Fill the port side of a glider's centre fin, so that its thin skin is held to the plate in the middle. Datum: rear corner of the fin's tip, x aft along the tip, y up, z to port from the middle plane.

- The plate's face lies at z 5. The plate has a window with rounded corners at about (-970, -180), (-535, -55), (-131, -55) and (-383, -290).
- The skin's inner face lies at z 9 at the tip, and 0.038 mm further out for each mm downwards. It curves only within 32 mm of the leading edge.
- The leading edge starts at (-670, 0), 16 degrees from the tip line. The trailing edge runs at 43 degrees and ends on a base plate 4 mm thick.
- A 6 mm rib closes the tip.
- The deck runs from about (-972, -196) through (-752, -272) to (-424, -396); the core must stay clear of it.

Both faces are bonded. Air pressure is about 1 kPa; damp and salt get in. Make two a year.

At 1 kPa the load on the filling is tiny. What counts is low weight and full contact with the skin, and with the plate round its window. Foam does both, and is sawn and routed without a mould, which suits two pieces a year.

Over the window, which takes up more than half of the flat face, the foam has no plate behind it, and skin and foam span the opening together. It is at most 280 mm wide. Even the bare skin, 3 mm of ASA, would carry only 0.001 x 280² / 8 = 9.8 N·mm per mm of width there, or 6 x 9.8 / 3² = 6.5 MPa, against the 40 MPa or so that ASA bears; the foam bonded to it makes it stiffer.

The core starts 70 mm behind the leading edge, well past the curved nose. Both its faces are therefore plane, and it is a simple wedge: about 4 mm thick under the tip rib and about 19 mm near the deck at the rear. A bevelled strip gives the taper, and the router cuts the outline with the strip lying on its flat side.

The sloping face stays 0.15 mm inside the skin for adhesive. The top edge leaves 1 mm under the rib, the rear edge 1 mm before the base plate, and the lower edge is cut 3 mm clear of the deck. Corners have 6 mm radii.

The part in CadQuery (millimetres):

```python
"""Centre fin port core."""

import math
import cadquery as cq

LENGTH, HEIGHT = 3100, 850
MID_JOINT = 1700
BOND = 0.15
SEAM_Z, SEAM_RISE = 180, 0.13  # upper and lower shells meet here; the seam climbs aft of the mid joint
BASE_SWEEP = 37
BASE_T = 4
HULL = [  # y, half width, belly, width of the chine, lean of the side, top, width of the shoulder, crown
    (0, 134, 110, 120, 2, 368, 118, 18),
    (150, 163, 83, 140, 2, 390, 140, 22),
    (300, 200, 64, 150, 2, 422, 166, 32),
    (500, 252, 50, 158, 2, 460, 210, 46),
    (620, 286, 44, 161, 2, 479, 238, 52),
    (900, 365, 30, 165, 2, 510, 300, 60),
    (1300, 482, 10, 168, 2, 520, 380, 70),
    (1400, 511, 5, 169, 2, 518, 386, 73),
    (1500, 540, 1, 170, 2, 513, 385, 76),
    (1700, 593, 0, 169, 4, 501, 360, 84),
    (1850, 623, 6, 160, 9, 489, 300, 88),
    (2000, 652, 35, 146, 10, 473, 225, 78),
    (2150, 681, 85, 126, 10, 453, 160, 46),
    (2380, 726, 165, 96, 10, 416, 104, 0),
    (2660, 780, 262, 54, 10, 362, 62, 0),
    (2800, 807, 282, 48, 10, 335, 36, 0)]
FIN_WALL, FIN_TAPER, TIP_RIB, CORE_FRONT = 3, 0.038, 6, 70
# half thickness and chord at the tip, angle from the tip to the trailing and the leading edge, spar
FIN = dict(half=12, chord=670, rear=43, front=16, spar=10)
CENTRE_FIN_TOP = 815


def sin(degrees):
    return math.sin(math.radians(degrees))


def cos(degrees):
    return math.cos(math.radians(degrees))


def halve(test, inside, outside):
    """The value at which test turns false, between one that passes and one that fails."""
    for _ in range(24):
        middle = (inside + outside) / 2
        inside, outside = (middle, outside) if test(middle) else (inside, middle)
    return inside


UP = cq.Vector(0, sin(BASE_SWEEP), cos(BASE_SWEEP))
AFT = cq.Vector(0, UP.z, -UP.y)


def seam(y):
    return SEAM_Z + SEAM_RISE * max(y - MID_JOINT, 0)


def row(y):
    """The hull's sizes at y, on curves through the rows that never overshoot them."""
    k = min(max(sum(r[0] <= y for r in HULL) - 1, 0), len(HULL) - 2)
    rate = lambda i: [(b - a) / (HULL[i + 1][0] - HULL[i][0]) for a, b in zip(HULL[i], HULL[i + 1])]
    slope = lambda i: [2 * p * q / (p + q) if p * q > 0 else 0 for p, q in zip(rate(max(i - 1, 0)), rate(min(i, len(HULL) - 2)))]
    h = HULL[k + 1][0] - HULL[k][0]
    t = (y - HULL[k][0]) / h
    return [(1 + 2 * t) * (1 - t) ** 2 * a + t * (1 - t) ** 2 * h * p + t * t * (3 - 2 * t) * b + t * t * (t - 1) * h * q
            for a, b, p, q in zip(HULL[k], HULL[k + 1], slope(k), slope(k + 1))][1:]


def outside(y, u):
    """A point on the upper skin: u runs from 0 on the centre line to 1 where the rounding begins and 2 at the seam."""
    w, _, _, _, top, width, crown = row(y)
    mid = seam(y)
    rise, lean = top - mid - crown, 2
    stop = math.atan2(width, abs(rise) * math.tan(math.radians(lean)))
    t = stop * max(u - 1, 0)
    x = (w - width) * min(u, 1) + width * math.sin(t) / math.sin(stop)
    z = mid + rise * (math.cos(t) - math.cos(stop)) / (1 - math.cos(stop)) + crown * (1 - (x / w) ** 2)
    return cq.Vector(x, y, z)


def normal(y, u):
    p = outside(y, u)
    return (outside(y, u + 1e-4) - p).cross(outside(y + 1e-3, u) - p).normalized()


def stations(first, last, step=50):
    count = round(abs(last - first) / step)
    return [first + (last - first) * k / count for k in range(count + 1)]


# The fin's middle plane: origin at the rear of its tip, x aft along the tip, y up.
FIN_PLANE = cq.Plane(
    origin=cq.Vector(0, LENGTH, HEIGHT) - UP * ((HEIGHT - CENTRE_FIN_TOP) / UP.z),
    xDir=UP * cos(FIN["rear"]) + AFT * sin(FIN["rear"]),
    normal=(1, 0, 0))


def fin_point(along, into):
    """A point of the fin, along its leading edge from the front of the tip, and square to that edge into the fin."""
    angle = FIN["front"]
    return cq.Vector(along * cos(angle) + into * sin(angle) - FIN["chord"], along * sin(angle) - into * cos(angle), 0)


def fin_half(y):
    return FIN["half"] - FIN_TAPER * y


def leading(into, y):
    """The point at height y on the line that runs so far behind the leading edge."""
    angle = FIN["front"]
    return fin_point((y + into * cos(angle)) / sin(angle), into)


def trailing(y, inset=0):
    """The point at height y that lies inset ahead of the base plate."""
    angle = FIN["rear"]
    return cq.Vector(y * cos(angle) / sin(angle) - (BASE_T + inset) / sin(angle), y, 0)


def clear_of_hull(point, gap):
    x, y = abs(point.x) - gap / 2, min(point.y, HULL[-1][0])
    if point.z < seam(y) + gap:
        return False
    u = halve(lambda u: outside(y, u).x < x, 0, 2)
    return u > 1.999 or (point.z - outside(y, u).z) * normal(y, u).z > gap


def fin_at(y, z):
    """Where the fin's middle plane passes (y, z), in the fin's own coordinates."""
    return FIN_PLANE.toLocalCoords(cq.Vector(0, y, z))


def leading_at(into, station):
    return fin_point(halve(lambda s: FIN_PLANE.toWorldCoords(fin_point(s, into)).y > station, 0, -1200), into)


def above_deck(first):
    """A line just clear of the hull from the trailing edge forward to a station, for the fin's full half thickness."""
    clear = lambda p: clear_of_hull(FIN_PLANE.toWorldCoords(cq.Vector(p.x, p.y, -fin_half(p.y))), 3)
    edge = trailing(halve(lambda y: clear(trailing(y, 1)), 0, -480), 1)
    return [edge] + [fin_at(y, halve(lambda z: clear(fin_at(y, z)), 700, 200)) for y in stations(2600, first, 110)]


def core_section():
    """The wedge of foam between spar and skin, as (y, z)."""
    inner = FIN["spar"] / 2
    return [(0, inner), (0, fin_half(0) - FIN_WALL - BOND), (-420, fin_half(-420) - FIN_WALL - BOND), (-420, inner)]


def core_outline():
    first, under = 2150, -TIP_RIB - 1
    edge = [leading_at(CORE_FRONT, first), leading(CORE_FRONT, under), trailing(under, 1), *above_deck(first)]
    points = [(p.x, p.y) for p in edge]
    return cq.Sketch().polygon(points + points[:1]).vertices().fillet(6)


def fin_core():
    wedge = cq.Workplane("YZ", origin=(-1400, 0, 0)).polyline(core_section()).close().extrude(1400)
    return wedge.intersect(cq.Workplane("XY").placeSketch(core_outline()).extrude(50))


result = fin_core()
```
